- Main body of a double-acting rack-and-pinion actuator for a DN80 valve.
- Datum: the crossing of the level piston axis and upright pinion axis.
- Two opposed 83 mm pistons: their seals reach 68 mm from the datum, their outer faces 75.5 mm.
- Pinion, fitted from below: 38 mm seat at the bottom, 18 mm at the top.
- Base at −53 mm: ISO 5211 F05 and F07. Top at +53 mm: VDI/VDE 3845, M5 on 80 × 30 and 50 × 25 mm.
- Front: two G1/4 ports 12 mm either side, 24 mm down; M5 on 24 × 32 mm round them. The left port feeds between the pistons, the right one both ends.
- Two M8 stop screws from the front, 12 mm either side and 31.5 mm up, 11.5 kN each.
- End caps: M6 on a 72 mm square.
- Room: 200 mm along the bore, 130 mm across.
- Air up to 8 bar, 100,000 cycles; 3,000 a year.

Bore, flat faces and an air gallery all run the same way, so one 6063 extrusion gives them and sawing sets the length. At 154 mm the pistons stop 1.5 mm inside the ends.

The lower sides stand 57 mm from the axis, for the air ports. These are drilled 14.7 mm deep. With the upper sides' 48 mm, the drill's edge would meet the bore after 10.7 mm. Pressure asks for little: at the thinnest side wall, 0.8 MPa × 41.5 / 7.5 = 4.4 MPa.

The right port feeds a 4 mm gallery, whose ends are closed by rubber plugs that the end caps hold in. Slanted holes lead from it into the bore 74 mm from the middle, beyond the piston seals' reach, so no seal crosses an edge at work. They are drilled through the open ends, and their mouths must be rounded, as each seal passes one when its piston goes in.

Both pinion seats are cut from below in one set-up, which keeps them in line. The stop screws have about 19 mm of thread in the wall. Honing and hard anodising give the pistons a smooth, hard bore.

CAD program (FreeCAD, mm):

```python
"""Housing."""

import FreeCAD as App
import Part
from FreeCAD import Vector
from math import cos, radians, sin, tan

RIGHT = Vector(1, 0, 0)
LEFT = Vector(-1, 0, 0)
BACK = Vector(0, 1, 0)
UP = Vector(0, 0, 1)
DOWN = Vector(0, 0, -1)
SIDES = (1, -1)
COARSE = {2.5: 0.45, 3: 0.5, 4: 0.7, 5: 0.8, 6: 1, 8: 1.25}
G14 = 13.157
G14_PITCH = 1.337
G14_DEPTH = 12.5
F05 = 50
F07 = 70
LEAD_IN = 0.7
HOUSING_L, HOUSING_H, SIDE_Y, NAMUR_Y, BORE = 154, 106, 48, 57, 83
END, TOP = HOUSING_L / 2, HOUSING_H / 2
NAMUR_Z, NAMUR_W, NAMUR_H = -24, 24, 32
GALLERY, GALLERY_D = (-38, -29.5), 4  # feeds both end chambers
STOP_X, STOP_Z, CAP_SCREWS = 12, 31.5, 72
LOWER_D = 38
UPPER_D = 18
THRUST_Z = 42
FOOT_HOLES = (50, 25)


class Holes:
    def __init__(self, name, places, way, d, depth, kind="drill", thread=None):
        self.name = name
        self.places = places
        self.way = way
        self.d = d
        self.depth = depth
        self.kind = kind
        self.thread = thread


def tapped(name, places, way, d, length, pitch=None):
    pitch = pitch or COARSE[d]
    return Holes(name, places, way, round(d - pitch + 0.01, 1), round(length + 1.6 * pitch + 0.05, 1), "tap", (d, pitch, length))


def polar(r, angle):
    return r * cos(radians(angle)), r * sin(radians(angle))


def on_circle(d, n):
    return [polar(d / 2, (k + 0.5) * 360 / n) for k in range(n)]


def on_corners(w, h):
    return [(i * w / 2, j * h / 2) for i in SIDES for j in SIDES]


def on_level(places, z):
    return [Vector(x, y, z) for x, y in places]


def gallery_feed(side, slant=25):
    out = Vector(0, *GALLERY)
    out.normalize()
    way = out * cos(radians(slant)) - Vector(side, 0, 0) * sin(radians(slant))
    return Holes("end chamber feed", [Vector(side * (END - 3), 0, 0) + out * (BORE / 2) - way * 1.5], way, 3, 9.5)


HOUSING_HOLES = [
    Holes("lower pinion seat", [Vector(0, 0, -TOP)], UP, LOWER_D, 18, "bore"),
    Holes("thrust face", [Vector(0, 0, THRUST_Z - 4)], UP, 30, 4, "flat"),
    Holes("upper pinion seat", [Vector(0, 0, THRUST_Z)], UP, UPPER_D, TOP - THRUST_Z + 0.5, "ream"),
    tapped("F05", on_level(on_circle(F05, 4), -TOP), UP, 6, 11),
    tapped("F07", on_level(on_circle(F07, 4), -TOP), UP, 8, 12),
    tapped("top pattern", on_level(on_corners(*FOOT_HOLES) + on_corners(80, 30), TOP), DOWN, 5, 8.3),
    tapped("NAMUR screws", [Vector(x, -NAMUR_Y, NAMUR_Z + z) for x, z in on_corners(NAMUR_W, NAMUR_H)], BACK, 5, 9),
    tapped("air ports", [Vector(s * NAMUR_W / 2, -NAMUR_Y, NAMUR_Z) for s in SIDES], BACK, G14, G14_DEPTH, G14_PITCH),
    Holes("centre chamber feed", [Vector(-NAMUR_W / 2, 14 - NAMUR_Y, NAMUR_Z + 3.5)], BACK, GALLERY_D, 10),
    Holes("gallery feed", [Vector(NAMUR_W / 2, 14 - NAMUR_Y, NAMUR_Z - 3.8)], BACK, 3.8, NAMUR_Y + GALLERY[0] - 13),
    Holes("stop screw seals", [Vector(s * STOP_X, -SIDE_Y, STOP_Z) for s in SIDES], BACK, 11, 1.6, "flat"),  # packed full, so that the rubber fills the thread
    tapped("stop screws", [Vector(s * STOP_X, -SIDE_Y, STOP_Z) for s in SIDES], BACK, 8, 29.5),
    *[tapped("cap screws", [Vector(s * END, y, z) for y, z in on_corners(CAP_SCREWS, CAP_SCREWS)], Vector(-s, 0, 0), 6, 15) for s in SIDES],
]
FEED_HOLES = [gallery_feed(s) for s in SIDES]


def outline(*corners):
    """A face at the left end through the corners (y, z, radius)."""
    points = [Vector(-END, y, z) for y, z, r in corners]
    arcs = []
    for i, (y, z, r) in enumerate(corners):
        corner = points[i]
        before = points[i - 1] - corner
        after = points(i + 1) - corner if callable(points) else points[(i + 1) % len(points)] - corner
        half_angle = before.getAngle(after) / 2
        before.normalize()
        after.normalize()
        middle = before + after
        middle.normalize()
        setback = r / tan(half_angle)
        arcs.append((corner + before * setback, corner + middle * (r / sin(half_angle) - r), corner + after * setback))
    edges = []
    for i, (start, middle, end) in enumerate(arcs):
        edges.append(Part.Arc(start, middle, end).toShape())
        edges.append(Part.LineSegment(end, arcs[(i + 1) % len(arcs)][0]).toShape())
    return Part.Face(Part.Wire(edges))


def drill(body, table):
    for holes in table:
        body = body.cut([Part.makeCylinder(holes.d / 2, holes.depth, place, holes.way) for place in holes.places])
        if holes.thread:
            d, pitch, length = holes.thread
            body = body.cut([Part.makeCylinder(d / 2, length, place, holes.way) for place in holes.places])
    return body


def lead_in(body, d, *mouths):
    for place, way in mouths:
        body = body.cut(Part.makeCone(d / 2 + LEAD_IN, d / 2 - LEAD_IN, 2 * LEAD_IN, place, way))
    return body


def housing_outline():
    half = [(24, TOP, 2), (26, 47.5, 2), (SIDE_Y, 44, 3), (SIDE_Y, 10, 2), (NAMUR_Y, 5.5, 2), (NAMUR_Y, -49, 2), (46, -50, 2), (43, -TOP, 2)]
    return outline(*half, *[(-y, z, r) for y, z, r in reversed(half)])


housing = housing_outline().extrude(Vector(HOUSING_L, 0, 0))
housing = housing.cut(Part.makeCylinder(BORE / 2, HOUSING_L, Vector(-END, 0, 0), RIGHT))
housing = housing.cut(Part.makeCylinder(GALLERY_D / 2, HOUSING_L, Vector(-END, *GALLERY), RIGHT))
housing = lead_in(housing, BORE, (Vector(END, 0, 0), LEFT), (Vector(-END, 0, 0), RIGHT))
housing = drill(housing, HOUSING_HOLES + FEED_HOLES)
housing = lead_in(housing, LOWER_D, (Vector(0, 0, -TOP), UP))
housing = lead_in(housing, UPPER_D, (Vector(0, 0, THRUST_Z), UP))

result = housing.removeSplitter()
Part.show(result)
```
